At the end of a crane arm a 5 mm steel rope turns from horizontal to straight down. Please design the wheel it runs over.

The wheel turns on a fixed 20 mm axle in two 6004 ball bearings, 42 outside and 12 wide. The arm's cheeks stand 110 apart, and spacers fill whatever the wheel leaves. The rope's centre must come down 48 in front of the axle. A steel strap stands in front, 56 from the axle's centre, and the gap to it must be too narrow for the rope.

The rope normally pulls 1.0 kN and can never pull more than 1.5 kN. It runs at 35 m/min for up to 40% of a shift. The hall is at 5 to 40 °C, and the bearings must not come loose. The rope should not be worn by the wheel, and mass at the arm's end is unwelcome. 200 a year.

Acetal is light and kind to the rope, and at 200 a year it is turned from rod without a tool. The pressure under the rope is 2 × 1,500 / (5 × 96) = 6.25 MPa at most, which it carries.

The pitch diameter is 96, from the 48 mm offset. The groove has a 2.7 radius floor and flanks opened 20° each. The outside is 104, so the rope lies 1.5 below the rim, and the strap is 4 mm away, less than the rope.

Heat decides the bearing seats. From 20 to 40 °C a 42 mm acetal bore grows about 0.09, so I turn the seats 0.18 under size and half the grip is left.

The width is 28: two bearings, with a 4 mm shoulder between them that locates both. The shoulder stands 2 mm in, enough to stop the outer rings without touching the inner ones.

The part in CadQuery (millimetres):

```python
"""Tip sheave."""

import math
import cadquery as cq

B6004 = (20, 42, 12)
SHEAVE_FIT = 0.18  # a bearing in an acetal sheave, which stays tight at 40 C

ROPE_D = 5
GROOVE_R, GROOVE_FLARE = 2.7, 20
TIP_SHEAVE = (96, 104, 28)


def rope_groove(pitch_d, outside_d):
    """A sheave's groove, as a ring to cut: a round floor between two flared flanks."""
    flare, middle = math.radians(GROOVE_FLARE), (pitch_d - ROPE_D) / 2 + GROOVE_R
    r, z, rim = middle - GROOVE_R * math.sin(flare), GROOVE_R * math.cos(flare), outside_d / 2 + 1
    mouth = z + (rim - r) * math.tan(flare)
    return (
        cq.Workplane("XZ")
        .moveTo(r, -z)
        .lineTo(rim, -mouth)
        .lineTo(rim, mouth)
        .lineTo(r, z)
        .threePointArc((middle - GROOVE_R, 0), (r, -z))
        .close()
        .revolve(360, (0, 0), (0, 1))
    )


sizes = TIP_SHEAVE
bearing = B6004
edge = 0.5

(pitch_d, outside_d, width), seat = sizes, (bearing[1] - SHEAVE_FIT) / 2

wheel = (
    cq.Workplane("XY")
    .cylinder(width, outside_d / 2)
    .faces(">Z").workplane().hole(2 * (seat - 2))
    .faces(">Z").workplane().hole(2 * seat, bearing[2])
    .faces("<Z").workplane().hole(2 * seat, bearing[2])
)
wheel = wheel.faces("<Z or >Z").edges().chamfer(edge)
wheel = wheel.edges(cq.selectors.RadiusNthSelector(0)).chamfer(edge)  # the lip between the bearings

result = wheel.cut(rope_groove(pitch_d, outside_d))
```
